- Seals the lid of a battery case that rides outdoors on a robot's deck. Two cases per robot: 300 a year.
- Datum: middle of the case's rear edge, x along the case.
- Case rim and lid are both flat, from x = 0 to 190 and y = -36 to 36. The case's walls are 2 thick, with bosses at the screws.
- Eight M3 screws at x = 5, 65, 125 and 185, y = ±31.
- With the screws tight, the lid stands 0.8 above the rim.
- The cells rise through the joint up to the lid. They fill x = 14 to 186.9 and y = ±26.
- Rain and hosing down. The lid comes off when cells are changed, and the seal should survive that.

The gap is 0.8 mm, so I cut the gasket from 1 mm sheet: a squeeze of a fifth. EPDM stands weather and ozone, and a soft grade of about 40 Shore A lets eight small screws close it. A laser cuts it without a tool.

The outline follows the lid, 190 x 72 mm. The window is set by the cells: from x = 9 to 187.5 and 53 wide, which clears them by 0.5 mm at each side and 0.6 at the end. That leaves a band 9.5 wide along the sides and 2.5 at the end beyond the cells, which still covers the 2 mm wall. A band of 3 there would clear the cells by only 0.1: the gasket can shift 0.2 mm on its screws, so the band could lap the cells by 0.1, where the lid would pinch it and stand too high to seal that end.

The screws pass through the band in 3.4 mm holes, with 3.3 mm of rubber outside them. The gasket is laid on the rim first, and the screws then keep it in place; the holes are too loose for it to hang on them.

CAD program (build123d, mm):

```python
"""Battery gasket."""

import math
from build123d import *

def grid(us, vs):
    return [(u, v) for u in us for v in vs]


CLEAR = {2: 2.4, 2.5: 2.9, 3: 3.4, 4: 4.5, 5: 5.5, 6: 6.6, 8: 9}
BATTERY_L = 212
BATTERY_W = 72
BATTERY_SLOPE = 22
LID_GASKET_T = 1
BATTERY_TOP = BATTERY_L - BATTERY_SLOPE
LID_SCREWS = grid((5, 65, 125, 185), (-31, 31))
WAYS = {"X": Vector(1, 0, 0), "Y": Vector(0, 1, 0), "Z": Vector(0, 0, 1)}


def spot(axis, level, at):
    """A point given by its level on an axis and its two other coordinates."""
    return Vector(*at[:"XYZ".index(axis)], level, *at["XYZ".index(axis):])


def on(way, level, at=(0, 0)):
    """A place whose z points along a way such as "-Y"."""
    turn = {"+Z": (0, 0, 0), "-Z": (180, 0, 0), "+Y": (-90, 0, 0), "-Y": (90, 0, 0), "+X": (0, 90, 90), "-X": (0, -90, 90)}[way]
    return Pos(spot(way[1], level, at)) * Rot(*turn)


def rect(u0, u1, v0, v1, r=0, corner=0):
    with BuildSketch() as sketch:
        with Locations(((u0 + u1) / 2, (v0 + v1) / 2)):
            Rectangle(abs(u1 - u0), abs(v1 - v0))
        if corner:
            chamfer(sketch.vertices(), corner)
        if r:
            fillet(sketch.vertices(), r)
    return sketch.sketch


def discs(d, points=((0, 0),), bore=0):
    with BuildSketch() as sketch:
        with Locations(*points):
            Circle(d / 2)
            if bore:
                Circle(bore / 2, mode=Mode.SUBTRACT)
    return sketch.sketch


def pad(axis, start, end, *shapes, mode=Mode.ADD, draft=0):
    """Extrudes shapes along an axis. They are drawn in the two other coordinates."""
    with BuildSketch({"X": Plane.YZ.offset(start), "Y": Plane.XZ.offset(-start), "Z": Plane.XY.offset(start)}[axis]) as sketch:
        for shape in shapes:
            add(shape)
    extrude(sketch.sketch, amount=abs(end - start), dir=WAYS[axis] * math.copysign(1, end - start), taper=draft, mode=mode)


def pocket(axis, start, end, *shapes):
    pad(axis, start, end, *shapes, mode=Mode.SUBTRACT)


def holes(axis, face, end, points, d, mouth=0):
    """Holes from a face; mouth is the diameter of a 90 degree countersink or lead-in."""
    pocket(axis, face, end, discs(d, points))
    if mouth:
        with Locations(*[on(("+" if end > face else "-") + axis, face, p) for p in points]):
            Cone(mouth / 2, d / 2, (mouth - d) / 2, align=(Align.CENTER, Align.CENTER, Align.MIN), mode=Mode.SUBTRACT)


with BuildPart() as gasket:
    pad("Z", 0, LID_GASKET_T, rect(0, BATTERY_TOP, -BATTERY_W / 2, BATTERY_W / 2, 1.5))
    pocket("Z", 0, LID_GASKET_T, rect(9, BATTERY_TOP - 2.5, -26.5, 26.5, 2))  # clears the cells even when the gasket shifts on its screws
    holes("Z", 0, LID_GASKET_T, LID_SCREWS, CLEAR[3])

result = gasket.part
```
